Six supports, evenly spaced on a radius of 955 mm, carry superconducting coils of about 2.6 t at 4 K above the warm floor of a vacuum vessel, so each bears 4.3 kN. The coils' underside is 105 above the floor, and both have round seats of 60.1, 10 deep; a radiation screen of about 140 kg near 55 K rests on the supports 51 above the floor, and is lowered over them through openings 60.6 wide. In cooling, the coils shrink 3 toward the axis, yet they must stay centred, and each support may bring the screen only about 1 W; 180 are needed a year.

The support must be strong upright, soft toward the axis, stiff across it, and a poor conductor. Glass-epoxy laminate with its plies upright carries the load and passes little heat.

It is turned to 60 with a collar of 80, then milled from both sides to a blade 5 thick and 60 wide. The blade faces the axis. Bent by 3 over about 100, it sees 3 × 20,000 × 3 × 5 / 101² = 88 MPa; a solid 60 round would see twelve times that and break. The weight adds 4,300 / 300 = 14 MPa. Each blade is stiff across its width, so six of them hold the coils centred.

The collar carries the screen, which takes up the heat halfway. The lower blade is 43 long and passes 0.6 × 0.0003 × 245 / 0.043 = 1 W. The ends stay round: 10 sits in each seat, and 2 stands clear.

The part in CadQuery (millimetres):

```python
"""Cold mass support. A blade that gives 3 toward the axis as the coils cool, and is stiff across it. Its collar carries the screen, which takes up its heat.

z = 0 is the support's foot, 10 below the vessel's floor; x runs along the radius.
"""

import cadquery as cq

MAGNET_Z = 6270
MAGNET_FLOOR = MAGNET_Z + 45
FORMER_Z = 6420
SUPPORT_D = 60
SUPPORT_SUNK = 10
BLADE_T = 5
SCREEN_T = 4
SCREEN_SPAN = (6370, 7235)

top, seat = FORMER_Z - MAGNET_FLOOR + 2 * SUPPORT_SUNK, SCREEN_SPAN[0] - SCREEN_T - MAGNET_FLOOR + SUPPORT_SUNK
foot = SUPPORT_SUNK + 2

sides = (
    cq.Workplane("XY")
    .workplane(offset=foot)
    .rarray(SUPPORT_D + BLADE_T, 1, 2, 1)
    .rect(SUPPORT_D, 2 * SUPPORT_D)
    .extrude(top - 2 * foot)
)
collar = cq.Workplane("XY").workplane(offset=seat - 6).circle((SUPPORT_D + 20) / 2).extrude(6)

result = cq.Workplane("XY").circle(SUPPORT_D / 2).extrude(top).cut(sides).union(collar)
```
